- Outer ring sheet of a motor's stator. It closes the magnetic path behind 18 teeth and passes their torque to the housing. Stack length: 90 mm.
- Datum: the shaft's axis, with one tooth's centre line as zero angle.
- Teeth: 18 at 20°, 7 mm wide, ends at radius 56.02 mm. The ring is warmed to 160 °C and slid over them.
- Coil formers between radius 41.5 and 54.2 mm, with flat backs 18.2 mm wide.
- Aluminium housing: seat 120 H7, keyway 6.3 mm wide with its floor at radius 61.4 mm, in line with a tooth. It is shrunk on at 160 °C.
- Must hold 33 Nm at 140 °C.
- Made in 1,080,000 sheets a year.

The rim is 120.2 mm across. Aluminium outgrows steel by 0.17 mm up to 140 °C, so 0.2 mm of interference still grips there at nominal size. At the loosest limits it does not, so the sheet carries its own key, 6 mm wide and reaching radius 61 mm. At peak torque the key sees 33/0.06 = 550 N over the whole stack.

Inside, flats at radius 54.5 mm clear the coil formers by 0.3 mm. Notches 7.04 mm wide and 56 mm from the centre take the tooth ends with 0.02 mm of radial press. About 4 mm of steel remains behind each notch, and the key sits behind one of them.

It is stamped from 0.5 mm M400-50A. The inside is trimmed before the ring is blanked, because the tooth fit depends on those edges.

CAD program (build123d, mm):

```python
"""Yoke lamination."""

import math
from build123d import *

KEY_ANGLE = 270
KEY_W = 6
KEY_TOP = 61
KEY_R = 0.4
LAM_T = 0.5
SLOTS = 18
STATOR_D = 120
SHRINK_FIT = 0.2
SLOT_PITCH = 360 / SLOTS
TOOTH_W = 7
YOKE_AT = 54.5
TOOTH_END = 56
TOOTH_FIT = 0.02
LAM_R = 0.3
FIRST_COIL = 50


def lean(height, degrees):
    return height * math.tan(math.radians(degrees))


def polar(radius, degrees):
    return radius * math.cos(math.radians(degrees)), radius * math.sin(math.radians(degrees))


def turned(x, y, degrees):
    c, s = polar(1, degrees)
    return x * c - y * s, x * s + y * c


def outline(points, plane=Plane.XY):
    """A face through (u, v) or (u, v, corner radius)."""
    with BuildSketch() as sketch:
        Polygon(*[p[:2] for p in points], align=None)
        for radius in {p[2] for p in points if len(p) > 2}:
            corners = [Vector(p[:2]) for p in points if p[2:] == (radius,)]
            fillet([v for v in sketch.vertices() if any((Vector(v) - c).length < 1e-6 for c in corners)], radius)
    return plane * sketch.sketch


def keyed_circle(d, play=(0, 0), turn=KEY_ANGLE):
    """A circle with the stator's key on its rim, or with the keyway."""
    with BuildSketch() as sketch:
        Circle(d / 2)
        with PolarLocations(0, 1, turn):
            RectangleRounded(KEY_TOP + play[1], KEY_W + 2 * play[0], KEY_R, align=(Align.MIN, Align.CENTER))
        fillet([v for v in sketch.vertices() if abs(Vector(v).length - d / 2) < 1e-4 and (Vector(v) - Vector(polar(d / 2, turn))).length < KEY_W], KEY_R)
    return sketch.sketch


def all_round(points):
    """The points of one slot pitch, repeated for every tooth."""
    return [(*turned(x, y, SLOT_PITCH * k), LAM_R) for k in range(SLOTS) for x, y in points]


def yoke_outline():
    """A flat behind each bobbin, with a notch for the tooth."""
    half = TOOTH_W / 2 + TOOTH_FIT
    return all_round([(YOKE_AT, -half), (TOOTH_END, -half), (TOOTH_END, half), (YOKE_AT, half), (YOKE_AT, lean(YOKE_AT, SLOT_PITCH / 2))])


def yoke_blank():
    return keyed_circle(STATOR_D + SHRINK_FIT, turn=KEY_ANGLE - FIRST_COIL)


with BuildPart() as lamination:
    extrude(yoke_blank(), LAM_T, dir=(0, 0, 1))
    extrude(outline(yoke_outline()), LAM_T, dir=(0, 0, 1), mode=Mode.SUBTRACT)

result = lamination.part
```
